Two M12 bolts tie the belt hood of a film granulator to the machine's painted end wall. They pass through the 20 mm wall and screw into a 12 mm tapped bracket behind it. A nut on each, 18 mm across flats, is then tightened toward the wall's front face. We want a single pad there for both nuts to bear on.

Measured from the wall's upper corner, the bolts lie 30 mm in from the side edge, 44 mm and 80 mm down. The pad must not stand out past the wall's edges. It works indoors, with some vibration from the belt drive. We build 120 machines a year, with one pad each.

The pad only passes the nuts' pressure to the wall, so a flat piece of S235 plate will do, cut to 48 x 66 mm and drilled.

The two holes are 36 mm apart, as the bolts are, and 13.5 mm wide. That gives each bolt 0.75 mm all round to find its thread in the bracket. Each hole lies 15 mm from the pad's end. A nut's corners reach 10.4 mm from its centre, so both nuts bear fully on the plate. Sideways the pad reaches 24 mm from the bolts and stays 6 mm inside the wall's edge.

It is 15 mm thick. This lengthens the stretched part of each bolt, between nut and bracket, from 20 to 35 mm, so the bolts lose less of their tension when the paint under the pad settles. The corners are rounded to 5 mm.

The model, in build123d:

```python
"""Wall pad. x runs out from the wall's front face and z upward; y and z are the machine's, with the wall's upper corner at y = -540, z = 742."""

import math
from build123d import *

X, Y, Z = Vector(1, 0, 0), Vector(0, 1, 0), Vector(0, 0, 1)
CUT = Mode.SUBTRACT
CLEAR = {4: 4.5, 5: 5.5, 6: 6.6, 8: 9, 10: 11, 12: 13.5, 16: 17.5, 20: 22}


def both(half, centre=0):
    return (centre - half, centre + half)


WALL_BOLTS = [(-510, 698), (-510, 662)]


def outline(points):
    """A face through (u, v) or (u, v, corner radius)."""
    corners = []
    for k, point in enumerate(points):
        here, before, after = (Vector(*p[:2]) for p in (point, points[k - 1], points[(k + 1) % len(points)]))
        if len(point) < 3 or not point[2]:
            corners.append((here, None, here))
            continue
        a, b = (before - here).normalized(), (after - here).normalized()
        half = math.acos(a.dot(b)) / 2
        reach = point[2] / math.tan(half)
        corners.append((here + a * reach, here + (a + b).normalized() * (point[2] / math.sin(half) - point[2]), here + b * reach))
    edges = []
    for (start, crown, end), following in zip(corners, corners[1:] + corners[:1]):
        if crown is not None:
            edges.append(Edge.make_three_point_arc(start, crown, end))
        if (following[0] - end).length > 1e-6:
            edges.append(Edge.make_line(end, following[0]))
    return Face(Wire(edges))


def rect(us, vs, r=0):
    return outline([(us[0], vs[0], r), (us[1], vs[0], r), (us[1], vs[1], r), (us[0], vs[1], r)])


def disc(d, at=(0, 0)):
    return Face(Wire.make_circle(d / 2, Plane(origin=(*at, 0))))


def prism(axis, sketches, span, mode=Mode.ADD):
    """Extrudes along an axis. Sketches lie in (y, z) for "X", (x, z) for "Y" and (x, y) for "Z"; a Plane serves as an axis too."""
    plane, way = (axis, axis.z_dir) if isinstance(axis, Plane) else {"X": (Plane.YZ, X), "Y": (Plane.XZ, Y), "Z": (Plane.XY, Z)}[axis]
    place = Location(way * span[0]) * plane.location
    sketches = sketches if isinstance(sketches, list) else [sketches]
    extrude([sketch.moved(place) for sketch in sketches], amount=span[1] - span[0], dir=way, mode=mode)


def boss(axis, d, span, spots=((0, 0),), mode=Mode.ADD):
    prism(axis, [disc(d, spot) for spot in spots], span, mode)


def drill(axis, d, span, spots=((0, 0),)):
    boss(axis, d, span, spots, CUT)


WALL_PAD_T = 15

with BuildPart() as part:
    prism("X", rect(both(24, WALL_BOLTS[0][0]), (WALL_BOLTS[1][1] - 15, WALL_BOLTS[0][1] + 15), 5), (0, WALL_PAD_T))
    drill("X", CLEAR[12], (0, WALL_PAD_T), WALL_BOLTS)

result = part.part
```
